The deck of an underwater vehicle overhangs at the stern and has to be propped from a beam below, once on each side.
- Lower seat: the beam's flat top, with an M6 screw coming straight up, 9 mm of it above the seat.
- Upper seat: the deck's flat underside, 187 mm higher and 62.7 mm away horizontally, with an M6 screw coming straight down, 8 mm of it below the deck.
- Load: 127 N downward, half of what the tether's bridle pulls on the deck.
- Sea water, no upkeep.
- 120 a year; port and starboard lean opposite ways, and one part for both would be welcome.

Both screws are vertical but the seats don't line up, so a straight rod would need slanted ends. I crank a 12 mm rod instead: upright at both ends, leaning 24 degrees between. All its bends lie in one plane, so turning it about the vertical makes it fit either side.

The bends have a centre-line radius of 24, which stretches the outer skin by 6/24, or 25%. Aluminium 6061-T6 would crack at that; 316 takes it, and it needs no coating in the sea.

If one end carried all the bending, 127 N x 62.7 mm would make about 50 MPa at the drilled end, a quarter of the yield strength. Each end keeps about 19 of straight rod, enough for an M6 thread 11 deep and its drill point.

The model, in CadQuery:

```python
"""Stern strut. A raked rod, cranked so that both ends stand square."""

import math
import cadquery as cq

PITCH = {3: 0.5, 4: 0.7, 5: 0.8, 6: 1, 8: 1.25}  # ISO 261 coarse
FLOAT_Z = 365
KEEL_H = 30
KEEL_Z = 155
KEEL_TOP = KEEL_Z + KEEL_H / 2
BEAM_X = -395
DECK_T = 8
DECK_Z = FLOAT_Z - DECK_T
STRUT_D, STRUT_BEND_R, STRUT_END = 12, 24, 24
STERN_STRUT_FOOT = (BEAM_X, 52)
STERN_STRUT_HEAD = (-340, 22)


def tan(degrees):
    return math.tan(math.radians(degrees))


def tapped(m, depth):
    """A tapped hole, up from the origin; depth is that of its thread."""
    pitch = PITCH[m]
    r = round(m - pitch + 0.01, 1) / 2
    drilled = depth + 2 * pitch
    return (
        cq.Workplane("XZ")
        .polyline([(0, 0), (m / 2, 0), (m / 2, depth), (r, depth), (r, drilled), (0, drilled + r / tan(59))])
        .close()
        .revolve(360, (0, 0), (0, 1))
    )


STRUT_OFFSET, STRUT_RISE = math.dist(STERN_STRUT_FOOT, STERN_STRUT_HEAD), DECK_Z - KEEL_TOP

# The bends start and end this far from the corners of the crank
rake = math.atan2(STRUT_OFFSET, STRUT_RISE - 2 * STRUT_END)
setback = STRUT_BEND_R * math.tan(rake / 2)
dx, dz = setback * math.sin(rake), setback * math.cos(rake)

path = (
    cq.Workplane("XZ")
    .moveTo(0, 0)
    .lineTo(0, STRUT_END - setback)
    .tangentArcPoint((dx, STRUT_END + dz), relative=False)
    .lineTo(STRUT_OFFSET - dx, STRUT_RISE - STRUT_END - dz)
    .tangentArcPoint((STRUT_OFFSET, STRUT_RISE - STRUT_END + setback), relative=False)
    .lineTo(STRUT_OFFSET, STRUT_RISE)
    .wire()
)

foot_hole = tapped(6, 11)
head_hole = tapped(6, 11).rotate((0, 0, 0), (1, 0, 0), 180).translate((STRUT_OFFSET, 0, STRUT_RISE))

result = cq.Workplane("XY").circle(STRUT_D / 2).sweep(path).cut(foot_hole).cut(head_hole)
```
